When a door leaf is unhooked beside running racks, its lock screw must stay with it. Design the part that keeps the screw captive on its mounting plate. Datum: the screw's middle position, in mm.

- Screw: M6, 12 long under a 10 mm hexagon head. The shank is waisted to 4.5, and only the last 5 are threaded.
- Plate: 5 thick, with a slot 9.6 wide and 15.6 long round the screw. Behind it is the frame, tapped M6; all 5 of thread should engage.
- The plate is set 3 sideways and 1.5 up or down about the screw, and the part must follow.
- A tapped M5 hole in the plate, 45 to one side on the same line.
- Room on the plate: 18 above the line, 14 below.
- The screw must be replaceable.
- Indoors; 2,000 a year.

A keyhole does the work. The screw goes in through a 6.6 eye and slides along a slot 4.8 wide, which takes the 4.5 waist but not the 6 mm thread. The eye lies 12 from the screw's place, toward the pivot. Once the link is on the plate, the plate's own slot stops the screw at least 6 short of the eye, so it cannot come out until the link is taken off.

Thickness follows from the screw: 12 less 5 of plate and 5 of thread leaves 2. S235 sheet is laser cut, tumbled and zinc plated.

The link swings on an M5 screw in a plain 5.5 hole, so it follows the plate up and down; its slot allows the 3 sideways. At 20 wide it also bridges the plate's 9.6 slot and serves as the washer under the screw's head.

The part in CadQuery (millimetres):

```python
"""Screw link. The lock screw goes in through the eye, which then lies beyond the plate's slot; its thread cannot pass the link's own slot.
The link swings on its own screw to follow the plate's setting, and that screw is tightened last."""

import cadquery as cq

MEDIUM = 2
CLEAR = {3: 3.4, 4: 4.5, 5: 5.5, 6: 6.6}  # clearance holes
ADJUST = 6
LINK_W, LINK_NOSE, LINK_EYE, LINK_PIVOT = 20, 6, -12, -45
NECK_D = 4.5

link = (
    cq.Workplane("XY")
    .pushPoints([((LINK_PIVOT + LINK_NOSE) / 2, 0)])
    .slot2D(LINK_NOSE - LINK_PIVOT + LINK_W, LINK_W)
    .extrude(MEDIUM)
    .faces(">Z")
    .workplane(origin=(0, 0, 0))
    .pushPoints([((LINK_EYE + ADJUST / 2) / 2, 0)])
    .slot2D(ADJUST / 2 - LINK_EYE + NECK_D + 0.3, NECK_D + 0.3)
    .cutThruAll()
    .pushPoints([(LINK_EYE, 0)])
    .hole(CLEAR[6])
    .pushPoints([(LINK_PIVOT, 0)])
    .hole(CLEAR[5])
)

result = link
```
